Inside a robot's hollow forearm, four cables lie in loose coils that wind up as the forearm turns. This bracket grips their wrist end.

Datum: the tube's axis, and the back face of the wrist motor, from which z runs away from the motor.
- Mounts on a flat upright plate whose outer face is 22.5 beside the axis, with two M4 screws at z 46 and 64.
- Holds four M12 cable glands, 15 across flats, at ±10 each way about the axis, pointing along it. Their threads, 8 long from the shoulder, point toward the motor.
- Plugs below the glands reach z 126, and the cables need room to bend into them.
- Tube bore: radius 48.5.
- Side pull from the coils: about 10 N in all.
- One per robot, 200 a year.

Two flat faces at a right angle do the whole job: one against the plate, one across the axis. So it is a strip of 2 mm stainless sheet, 44 wide, laser cut and bent once. It needs no paint that the cables could rub off.

The long leg runs from z 38 to the bend and carries two 4.5 mm holes. The short leg lies at z 154. The glands' threads start at its far face, 156, and end at 148, which leaves 22 mm above the plugs for the cables to bend.

The four 12.2 mm holes are 20 apart. The glands measure 17.3 across corners, so they clear one another by 2.7. All corners lie within 33 mm of the axis, well inside the tube.

The glands stand 90 mm beyond the upper screw. With 10 N there, the strip bends 10 × 90³ / (3 × 193,000 × 29.3) = 0.4 mm, which doesn't matter to a cable.

The model, in build123d:

```python
"""Turning coil bracket. z counts from the motor's back face; the tube's axis lies at x = 20.5, y = 0, and the plate's outer face at x = -2."""

import math
from typing import NamedTuple
from build123d import *

CLEARANCE = {3: 3.4, 4: 4.5, 5: 5.5, 6: 6.6, 8: 9, 10: 11, 12: 13.5, 16: 18.5}


def four(u, v):
    return [(u, v), (-u, v), (-u, -v), (u, -v)]


def outline(corners):
    """A flat face through corners (u, v) or (u, v, radius)."""
    points, edges, ends = [Vector(c[0], c[1]) for c in corners], [], []
    for k, (corner, p) in enumerate(zip(corners, points)):
        back, on = (points[k - 1] - p).normalized(), (points[(k + 1) % len(points)] - p).normalized()
        radius, half = corner[2] if len(corner) > 2 else 0, math.radians(back.get_angle(on)) / 2
        reach = radius / math.tan(half)
        ends.append((p + back * reach, p + (back + on).normalized() * (radius / math.sin(half) - radius) if radius else None, p + on * reach))
    for (start, middle, end), following in zip(ends, ends[1:] + ends[:1]):
        if middle is not None:
            edges.append(Edge.make_three_point_arc(start, middle, end))
        if (following[0] - end).length > 1e-6:
            edges.append(Edge.make_line(end, following[0]))
    face = Face(Wire(edges))
    return face if face.normal_at().Z > 0 else -face


def rectangle(u0, u1, v0, v1, radius=0):
    return [(u0, v0, radius), (u1, v0, radius), (u1, v1, radius), (u0, v1, radius)]


def turned(profile, at=Plane.XY):
    """A body of revolution about the z axis of at, from corners (radius, z)."""
    with BuildPart() as part:
        revolve(Plane.XZ * outline(profile), Axis.Z)
    return at * part.solid()


def tube_of(inside_d, outside_d, z0, z1, at=Plane.XY):
    return turned(rectangle(inside_d / 2, outside_d / 2, z0, z1), at)


CENTRE = [(0, 0)]


def repeated(cutter, points):
    return [Pos(u, v) * cutter for u, v in points]


def disc(d, z0, z1, points=CENTRE):
    return repeated(tube_of(0, d, z0, z1), points)


class Strip(NamedTuple):
    """A bent strip. Its path is the underside in the x-z plane; holes are (leg, along, across, diameter)."""
    thickness: float
    radius: float
    width: float
    path: list
    holes: list

    def leg(self, k):
        start, end = [Vector(x, 0, z) for x, z in self.path[k:k + 2]]
        way = (end - start).normalized()
        return Plane(start, way, way.cross(Vector(0, 1, 0)))

    @property
    def angles(self):
        legs = [self.leg(k) for k in range(len(self.path) - 1)]
        return [math.degrees(math.atan2(b.x_dir.dot(a.z_dir), b.x_dir.dot(a.x_dir))) for a, b in zip(legs, legs[1:])]

    def section(self):
        t, under, over = self.thickness, [], []
        for k, ((x, z), angle) in enumerate(zip(self.path, [0, *self.angles, 0])):
            before, after = self.leg(max(k - 1, 0)).z_dir, self.leg(min(k, len(self.path) - 2)).z_dir
            shift = (before + after) * (t / (1 + before.dot(after)))
            under.append((x, z, (self.radius + t * (angle > 0)) * (angle != 0)))
            over.append((x + shift.X, z + shift.Z, (self.radius + t * (angle < 0)) * (angle != 0)))
        return Plane.XZ * outline(under + over[::-1])

    def places(self, leg):
        """On the upper face, at each hole of a leg."""
        return [Location(self.leg(k)) * Pos(along, across, self.thickness) for k, along, across, _ in self.holes if k == leg]


SOCKET_BRACKET_SCREWS = [(34.5, s * 7) for s in (1, -1)]
RISER_X, RISER_SCREWS = SOCKET_BRACKET_SCREWS[0][0] - 14, (46, 64)
COIL_WAYS = four(10, 10)
COIL_HOLE_D = 12.2
TURNING_COIL_BRACKET = Strip(2, 2, 44, [(-2, 38), (-2, 154), (43, 154)], [(0, z - 38, 0, CLEARANCE[4]) for z in RISER_SCREWS] + [(1, RISER_X + 2 - u, v, COIL_HOLE_D) for u, v in COIL_WAYS])
strip = TURNING_COIL_BRACKET

with BuildPart() as piece:
    extrude(strip.section(), strip.width / 2, both=True)
    add([strip.leg(k) * disc(d, -0.5, strip.thickness + 0.5, [(along, across)])[0] for k, along, across, d in strip.holes], mode=Mode.SUBTRACT)

result = piece.part
```
